- **Job:** one of four supports that hold a display module's circuit board parallel to, and above, a main circuit board.
- **Datum:** the main board's upper face is z = 0.
- **Main board:** z = −1.6 to 0 mm, with a plated hole of 2.3 mm.
- **Display board:** z = 5.0 to 6.6 mm, with a plated hole of 2.5 mm on the same axis. The gap between boards must hold to ±0.2 mm.
- **Pads:** bare metal, 4.2 mm across, round both holes. The support must seat inside them.
- **Assembly:** the main board passes once over a solder wave at about 255 °C with this part in place, held down and square by the lid of the solder pallet. The display is then lowered onto all four supports at once and fixed from above.
- **Load:** up to 20 N along the axis, when someone wipes the display. No motion.
- **Environment:** indoors, 0 to 50 °C, dry. Never taken apart in service.
- **Quantity:** 12,000 a year.

Both holes are plated and the part already meets the solder wave, so solder can hold it at both ends without a thread or screw. That calls for a metal that solders well and turns fast: brass C360, turned from bar, tumbled, then barrel tinned over nickel. The nickel keeps the brass's zinc out of the tin.

The body is 3.2 mm across and 5 mm between shoulders. Both shoulders are cut in one chucking, because that length sets the board gap. On the 2.5 mm hole the shoulder bears on π/4 × (3.2² − 2.5²) = 3.1 mm², so 20 N gives 6.4 MPa, a light load for a circuit board.

The 2.2 mm spigots have 0.1 mm of play in the main board and 0.3 mm in the display, which lets four upright posts enter together. The close hole alone does not keep them upright: 0.1 mm over 1.6 mm of depth is a lean of 3.6°, which carries the top end about 0.5 mm aside, and the display's hole allows 0.15 mm. So the pallet's lid must hold each shoulder flat on its pad until the solder sets. The spigots are 2.4 mm long and stand 0.8 mm through each board for the solder to grip. Chamfers of 0.3 mm lead them in. The ends are alike, so the post fits either way up.

The model, in build123d:

```python
"""Display post."""

from build123d import *

UP = (Align.CENTER, Align.CENTER, Align.MIN)
POST_D = 3.2
POST_H = 5
SPIGOT_D, SPIGOT_L, SPIGOT_CHAMFER = 2.2, 2.4, 0.3

with BuildPart() as post:
    with Locations((0, 0, -SPIGOT_L)):
        Cylinder(SPIGOT_D / 2, POST_H + 2 * SPIGOT_L, align=UP)
    chamfer(post.edges().filter_by(GeomType.CIRCLE), SPIGOT_CHAMFER)
    Cylinder(POST_D / 2, POST_H, align=UP)

result = post.part
```
